- Outer half of the telescoping beam that ties a lathe stand's two uprights.
- Datum: its open mouth, X towards its own upright, where it ends on a 50 mm wide flange.
- Inner beam: 40 mm square tube with 4 mm corners, 431 mm long, fixed to the other upright. It slides in at the mouth and carries 0.08 mm of powder coat.
- The facing flanges of the uprights stand 431 to 736 mm apart. The beams should overlap by 100 mm or more.
- Locking: three M10 bolts in weld nuts with 12.4 mm pilots at X = 15 mm, on the front, underside and back, 5 kN each.
- Load: 102 N·m of bending through the overlap.
- 5,000 a year.

The bore decides the tube. A 50 mm square S235 tube with a 4.5 mm wall has a 41 mm bore, which gives the inner beam 1 mm of play, or about 0.8 mm over its coat. The inside weld seam would take up that play, so the tube is bought with the seam scarfed, and the bore is masked when the outside is powder coated.

A length of 422 mm overlaps the inner beam by 422 + 431 − 736 = 117 mm at full stretch. Over that length the bending becomes a pair of forces of about 870 N. At the shortest setting, 9 mm remains before the other flange.

Three 12.5 mm holes are drilled near the mouth, one wall each, to locate the weld nuts' pilots. The nuts are then welded on and their threads masked.

The part in FreeCAD (millimetres):

```python
"""Outer beam."""

import FreeCAD as App
import Part
from FreeCAD import Vector

TUBE = 50
OUTER_WALL, OUTER_R = 4.5, 6  # bought with its inner seam scarfed; the inner beam has 1 of play in it
OUTER_L = 422
LOCK_AT = 15  # from the outer beam's mouth
M10 = 10
PILOT_D = {M10: 12.5}
HALF = TUBE / 2
DOWN = Vector(0, 0, -1)
FRONT = Vector(0, -1, 0)
BACK = Vector(0, 1, 0)
LOCK_SIDES = [FRONT, DOWN, BACK]


def rounded_bar(size, radius):
    bar = Part.makeBox(OUTER_L, size, size, Vector(0, -size / 2, -size / 2))
    long_edges = [e for e in bar.Edges if abs(e.tangentAt(e.FirstParameter).x) > 0.99]
    return bar.makeFillet(radius, long_edges)


beam = rounded_bar(TUBE, OUTER_R).cut(rounded_bar(TUBE - 2 * OUTER_WALL, OUTER_R - OUTER_WALL))

for side in LOCK_SIDES:
    pilot = Part.makeCylinder(
        PILOT_D[M10] / 2,
        2 * OUTER_WALL,
        Vector(LOCK_AT, 0, 0) + side * HALF,
        side * -1,
    )
    beam = beam.cut(pilot)

result = beam
Part.show(result)
```
